- Double gear in a greased reduction box: takes the drive from one pinion and passes it to the output wheel.
- Datum: its own axis and the underside of a collar on its shaft; depths go down from there.
- Shaft: 2 mm steel, knurled; it also drives both brushes, so the gear must turn with it and stop on the collar.
- Driving pinion: acetal, 12 teeth, module 0.5, shift +0.3, depth 3.7 to 7.3, centre 11.44 mm away. Wanted ratio 34:12.
- Driven wheel: acetal, 48 teeth, shift -0.3, depth 0.9 to 3.5, centre 14.94 mm away. Wanted ratio 48:12.
- Another wheel turns below depth 7.3. Housing radius 9.5.
- 316 rpm; peak torque 33 N mm.
- 200,000 a year.

Both mates are acetal, so this gear is nylon PA6: unlike plastics wear each other less. Wheel and pinion are moulded as one piece, which carries the output wheel's torque from teeth to teeth without loading the press fit.

The 34-tooth wheel must pass between two others, in the space from depth 3.5 to 7.3. At 2.6 mm wide it keeps 0.6 mm from each. The 12-tooth pinion fills the rest up to the collar. Its teeth are shifted by +0.3 against undercut, and the wheel's by -0.3 to suit the driving pinion.

The pinion is the weak place. At peak, 33/3 = 11 N acts on a face 2.6 mm wide; with a form factor of 0.3 that is 11/(2.6 x 0.5 x 0.3) = 28 MPa. Moist PA6 yields at about 40 MPa, so the teeth bear the peak with a factor of 40/28 = 1.4.

Both faces of the wheel are sunk by 0.6 mm, leaving a 1.4 mm web that cools more evenly with the teeth. The bore is 1.95 mm, a press fit 6.4 mm long after its 0.3 mm lead-in.

The model, in build123d:

```python
"""Third gear, about its own axis. Heights go up, and the collar's underside is at GEAR_HIGH: depth = GEAR_HIGH - height."""

import functools
from math import acos, cos, degrees, pi, radians, sin, tan
from build123d import *

DRAFT = 1.0
PRESS = 0.05
LEAD = 0.3
MODULE, BACKLASH, SHIFT = 0.5, 0.06, 0.3
PINION_TEETH = 12
THIRD_TEETH = 34
PIN_D = 2
GEAR_HIGH = 43.4
LEVELS = (33.5, 36.7, 39.9)
GEAR_W = 2.6
WEB_SUNK = 0.6


def lean(height, angle=DRAFT):
    return height * tan(radians(angle))


def polar(r, angle, about=(0, 0)):
    return (about[0] + r * cos(radians(angle)), about[1] + r * sin(radians(angle)))


def profile(points, plane=Plane.XY):
    """A polygon; a third number at a corner is its radius."""
    with BuildSketch() as s:
        Polygon(*[p[:2] for p in points], align=None)
        for x, y, radius in (p for p in points if len(p) > 2):
            fillet(s.vertices().sort_by_distance((x, y, 0))[0], radius)
    return plane * s.sketch


def turned(points, at=((0, 0),), mode=Mode.ADD, arc=360, middle=(180,)):
    """Revolves a section (radius, height) about upright axes; an arc of it lies about each angle of middle."""
    solid = revolve(profile(points, Plane.XZ), Axis.Z, arc, mode=Mode.PRIVATE)
    add([Pos(*p) * Rot(Z=a - arc / 2) * solid for p in at for a in middle], mode=mode)


def prism(sketches, z0, z1, draft=DRAFT, mode=Mode.ADD):
    """Extrudes a sketch, or a list of them, from z0 up or down to z1, narrowing by the draft."""
    faces = [f for sketch in (sketches if isinstance(sketches, list) else [sketches]) for f in sketch.faces()]
    solids = [extrude(f if f.normal_at().Z > 0 else -f, abs(z1 - z0), taper=draft, mode=Mode.PRIVATE) for f in faces]
    add([Pos(Z=z0) * (s if s.center().Z * (z1 - z0) > 0 else s.mirror(Plane.XY)) for s in solids], mode=mode)


def holes(at, d, z0, z1, draft=0.0, mode=Mode.SUBTRACT):
    """Holes of mean diameter d from their mouth z0, which has a lead-in, to z1."""
    way, taper = (1 if z1 > z0 else -1), lean(abs(z1 - z0), draft) / 2
    turned([(0, z0), (d / 2 + taper + LEAD, z0), (d / 2 + taper, z0 + way * LEAD), (d / 2 - taper, z1), (0, z1)], at, mode)


def flank(teeth, module, shift):
    """Radius and half tooth angle at the root, the base circle, the middle and the tip of a 20 degree involute."""
    pressure, pitch = radians(20), module * teeth / 2
    base, root, tip = pitch * cos(pressure), pitch + module * (shift - 1.25), pitch + module * (shift + 1)
    involute = lambda a: tan(a) - a
    half = lambda r: (pi / 2 + 2 * shift * tan(pressure) - BACKLASH / module) / teeth + involute(pressure) - involute(acos(min(base / r, 1)))
    start = base if base > root + 0.1 else root
    return [(r, degrees(half(r))) for r in (root, start, 0.6 * start + 0.4 * tip, tip)]


def toothed(teeth, side):
    """The outline of a wheel with such flanks, one tooth on +x."""
    root, start, _, tip = side
    with BuildLine() as tooth:
        for way in (-1, 1):
            foot, *involute = [polar(r, way * angle) for r, angle in side]
            if start != root:
                Line(foot, involute[0])
            ThreePointArc(*involute)
        Line(polar(tip[0], -tip[1]), polar(*tip))
        ThreePointArc(polar(*root), polar(root[0], 180 / teeth), polar(root[0], 360 / teeth - root[1]))
    return Face(Wire([Rot(Z=360 * k / teeth) * edge for k in range(teeth) for edge in tooth.edges()]))


@functools.cache
def spur(teeth, shift):
    return toothed(teeth, flank(teeth, MODULE, shift))


def gear_wheel(teeth, z, hub):
    """A spur wheel from height z, cored to a web on both faces."""
    prism(spur(teeth, -SHIFT), z, z + GEAR_W, 0)
    rim = MODULE * teeth / 2 - 2.1
    for face, way in ((z, 1), (z + GEAR_W, -1)):
        turned([(hub, face), (rim, face), (rim - 0.2, face + way * WEB_SUNK), (hub + 0.2, face + way * WEB_SUNK)], mode=Mode.SUBTRACT)


@functools.cache
def make_third_gear():
    with BuildPart() as p:
        gear_wheel(THIRD_TEETH, LEVELS[1], 4)
        prism(spur(PINION_TEETH, SHIFT), LEVELS[1] + GEAR_W, GEAR_HIGH, 0)
        holes([(0, 0)], PIN_D - PRESS, GEAR_HIGH, LEVELS[1])
    return p.part


result = make_third_gear()
```
